Two ball bearings carry a blender's blade spindle at 20,000 rpm inside a polypropylene hub, which is 19.4 mm across there and warms by 30 K. This part must hold them true in it.

Heights are from the lower bearing's lower face. The bearings are 13 mm outside and 4 high, at 0 to 4 and 8 to 12, with a loose spacer between their outer rings. Those rings are 11.2 mm inside. The bearings' radial play is MC6, 0.020 to 0.028 mm, since the spindle is pressed into their inner rings too. Above, from 13 to 19, two shaft seals of 11 mm outside diameter sit in the hub; they are pushed in from below, before the bearings. Nothing may hang lower than 0.7 below the datum.

Ice loads the upper bearing with 79 N sideways and the lower one with 59 N the other way. A cleaning brush pushes the spindle down with 50 N. Yearly need: 1,000,000.

Polypropylene would grow about 0.05 mm across a 13 mm seat in 30 K, and the bearings would come loose. The sleeve is stainless 430, which grows about as they do. It is extruded as a cup, pierced and knurled outside, and its seat is ground to 12.985 mm, a press of 0.015 mm. Ring and sleeve share it, so the ring narrows by about 0.008 mm; of the least play, 0.020 mm, that leaves 0.012 mm for the spindle's press. The hub is moulded round it, and the knurl keys the two together.

At 16 mm outside, the wall is 1.5 mm and leaves 1.7 mm of plastic. On top a shoulder 1 mm thick has an 11.4 mm bore: the seals pass through, and it still covers 0.8 mm of the outer ring.

Below, a rim 0.5 mm thick is rolled in to the same bore once the bearings are in. It clamps rings and spacer against the shoulder, and stays within the 0.7 mm of room. Under the 50 N push its root shears at 50 / (3.14 x 13 x 0.5) = 2.5 MPa.

The model, in CadQuery:

```python
"""Bearing sleeve."""

import cadquery as cq

BEARING_H = 4
SPACER_H = 4
SLEEVE_D, SEAT_D, SHOULDER_BORE, SHOULDER_T, ROLL_T = 16, 12.985, 11.4, 1, 0.5  # their steel sleeve; its seat is 13 N6, and the seals pass its shoulder
SEAT_L = 2 * BEARING_H + SPACER_H

rolled = True

r, seat, bore, top = SLEEVE_D / 2, SEAT_D / 2, SHOULDER_BORE / 2, SEAT_L + SHOULDER_T
rim = seat + ROLL_T
upright = ROLL_T * (rim**2 - bore**2) / (rim**2 - seat**2)
end = [(seat, 0), (bore, 0), (bore, -ROLL_T), (rim, -ROLL_T)] if rolled else [(seat, -upright), (rim, -upright)]
sleeve = (
    cq.Workplane("XZ")
    .polyline([*end, (rim, 0), (r, 0), (r, top), (bore, top), (bore, SEAT_L), (seat, SEAT_L)])
    .close()
    .revolve(360, (0, 0, 0), (0, 1, 0))
)

result = sleeve
```
